Two of these plates, one above and one below, clamp the eight arms of a camera octocopter; 400 are needed a year. From the hub's axis, the arms are 10 mm square tubes every 45 degrees, starting at radius 22, each with M3 bolts at radii 31.8 and 66; M3 bolts for boards and cover brackets sit at radius 79 midway between arms, and four 14 mm wide brackets, 22.5 degrees either side of the left-right line, rise past the upper plate from radius 83 outward, inside a cover 181 mm wide. Four rubber mounts with a 6 mm neck, a 2 mm groove and 9 mm cushions sit in the lower plate at x ±69, y ±48 and carry 36 N together, doubled in gusts, while battery cables pass through the middle and motor leads rise between the arms within radius 65. A landing puts 80 N on four of the arms at radius 264.5, and thrust up to 15 N at 455.

One drawing serves both places, so the upper plate simply leaves the mount holes empty. I rout it from 2 mm phenolic laminate: the rubber mounts' groove fixes the thickness, and the material costs less than carbon laminate. With 10 mm tubes between them, the two plates lie 12 mm apart at mid-thickness and hold each arm from both faces.

The disc has a radius of 89 mm. That leaves the 9 mm cushions fully supported, as they reach to 88.6, and still passes inside the cover. A 34 mm bore takes the battery cables.

Eight windows between radii 38 and 62 save weight and let the motor leads rise. Between them, 13 mm spokes lie along the arms and back the full width of each tube. Both rows of arm bolts stay in the solid rings inside and outside the windows. Four notches, 17 mm wide from radius 82.9, clear the brackets by 1.5 mm on each side.

CAD program (CadQuery, mm):

```python
"""Hub plate."""

from math import hypot
import cadquery as cq

ARM_COUNT = 8
ARM_STEP = 360 / ARM_COUNT
STACK_SQUARE = 45  # hole pattern of the control boards
INNER_BOLT, OUTER_BOLT = hypot(STACK_SQUARE, STACK_SQUARE) / 2, 66
M3_CLEAR = 3.2
PLATE = 2
HUB_RADIUS, HUB_BORE = 89, 34
WINDOW_IN, WINDOW_OUT, SPOKE, WINDOW_CORNER = 38, 62, 13, 4
BRACKET_ANGLES = [side + way * ARM_STEP / 2 for side in (0, 180) for way in (-1, 1)]
BRACKET_WIDTH = 14
BRACKET_BOLT = 79
BRACKET_STEP = 83
POST_X = 69
POST_Y = 48
DAMPER_NECK = 6
TAB_PLAY = 0.1

windows = (
    cq.Workplane("XY")
    .circle(WINDOW_OUT)
    .circle(WINDOW_IN)
    .extrude(PLATE)
    .polarArray((WINDOW_IN + WINDOW_OUT) / 2, 0, 360, ARM_COUNT)
    .rect(WINDOW_OUT - WINDOW_IN + 6, SPOKE)
    .cutBlind(PLATE)
    .edges("|Z")
    .fillet(WINDOW_CORNER)
)

notch = (
    cq.Workplane("XY")
    .box(BRACKET_WIDTH, BRACKET_WIDTH + 3, PLATE, centered=(False, True, False))
    .edges("|Z")
    .fillet(1.5)
    .translate((BRACKET_STEP - TAB_PLAY, 0, 0))
)

plate = (
    cq.Workplane("XY")
    .circle(HUB_RADIUS)
    .circle(HUB_BORE / 2)
    .extrude(PLATE)
    .cut(windows)
)
for angle in BRACKET_ANGLES:
    plate = plate.cut(notch.rotate((0, 0, 0), (0, 0, 1), angle))

bolts = cq.Workplane("XY")
for radius, start in ((INNER_BOLT, 0), (OUTER_BOLT, 0), (BRACKET_BOLT, ARM_STEP / 2)):
    bolts = bolts.polarArray(radius, start, 360, ARM_COUNT).circle(M3_CLEAR / 2)
dampers = (
    cq.Workplane("XY")
    .rarray(2 * POST_X, 2 * POST_Y, 2, 2)
    .circle(DAMPER_NECK / 2)
    .extrude(PLATE)
)

result = plate.cut(bolts.extrude(PLATE)).cut(dampers)
```
